A sewer crawler of 14 kg needs a hub that joins each rubber tyre to its stainless axle. Measured outward from the axle's shoulder, which is the end of a 15 mm journal with a 0.4 mm chamfer, the axle goes on as a 10 mm hexagon for 21.5 mm and has an M6 thread in its end. A sealed bearing housing of 52 mm diameter ends 1 mm behind the shoulder. The tyre is 135 mm across and stands from 35 to 59 mm; its rubber must never creep or come off. One wheel may have to pass 6 Nm and carry the whole vehicle, in sewage and grit. The wheel must come off with one common tool. We need 480 a year.

The tyre sits well outboard of the shoulder, so the hub is a 50 mm boss that widens in a cone to an 80 mm disc. It is turned from aluminium, its hexagon is broached, and it is anodised against the sewage.

The hexagon runs through a 22 mm web, 0.5 mm longer than the axle's end, so one M6 screw and washer clamp the web against the shoulder. The contact ring, 11.8 to 14.2 mm across, has 49 mm²; at 5 kN that is about 100 MPa, well within the alloy. The coned mouth leads the two hexagons together. A 26 mm bore from outside gives room for the screw's head and a key.

For the tyre there is a 76 mm seat, 20 mm long, between two 80 mm rims. The rubber is moulded and bonded into it, so the rims hold it sideways even if the bond weakens.

CAD program (CadQuery, mm):

```python
"""Wheel hub; z runs outward along the axle, whose shoulder is at z = 85."""

from math import cos, radians
import cadquery as cq

AXLE_HEX = 10
HUB_Z, HUB_WEB, HUB_D, HUB_BORE, DISH_D, DISC_D, WHEEL_FACE = 85, 107, 50, 26, 42, 80, 145
HUB_MOUTH_D = 11.8
TYRE_Z = 120
TYRE_SEAT_D = 76


def half_section(points):
    """The half section (r, z) of a round piece."""
    return cq.Workplane("XZ").polyline(points).close()


def hexagon(across_flats, z=0):
    return cq.Workplane("XY", origin=(0, 0, z)).polygon(6, across_flats / cos(radians(30)))


disc, seat = DISC_D / 2, TYRE_SEAT_D / 2
hub = half_section([
    (0, HUB_Z),
    (HUB_D / 2 - 1, HUB_Z),
    (HUB_D / 2, HUB_Z + 1),
    (HUB_D / 2, 103),
    (disc - 6, TYRE_Z - 2),
    (disc - 0.5, TYRE_Z - 2),
    (disc, TYRE_Z - 1.5),
    (disc, TYRE_Z + 2),
    (seat, TYRE_Z + 2),
    (seat, WHEEL_FACE - 3),
    (disc, WHEEL_FACE - 3),
    (disc, WHEEL_FACE - 0.5),
    (disc - 0.5, WHEEL_FACE),
    (DISH_D / 2, WHEEL_FACE),
    (HUB_BORE / 2, WHEEL_FACE - 7),
    (HUB_BORE / 2, HUB_WEB),
    (0, HUB_WEB),
]).revolve(360, (0, 0), (0, 1))

hub = hub.cut(hexagon(AXLE_HEX, HUB_Z).extrude(HUB_WEB - HUB_Z))

mouth = cq.Solid.makeCone(HUB_MOUTH_D / 2, 4, HUB_MOUTH_D / 2 - 4, pnt=cq.Vector(0, 0, HUB_Z))
result = hub.cut(cq.Workplane(obj=mouth))
```
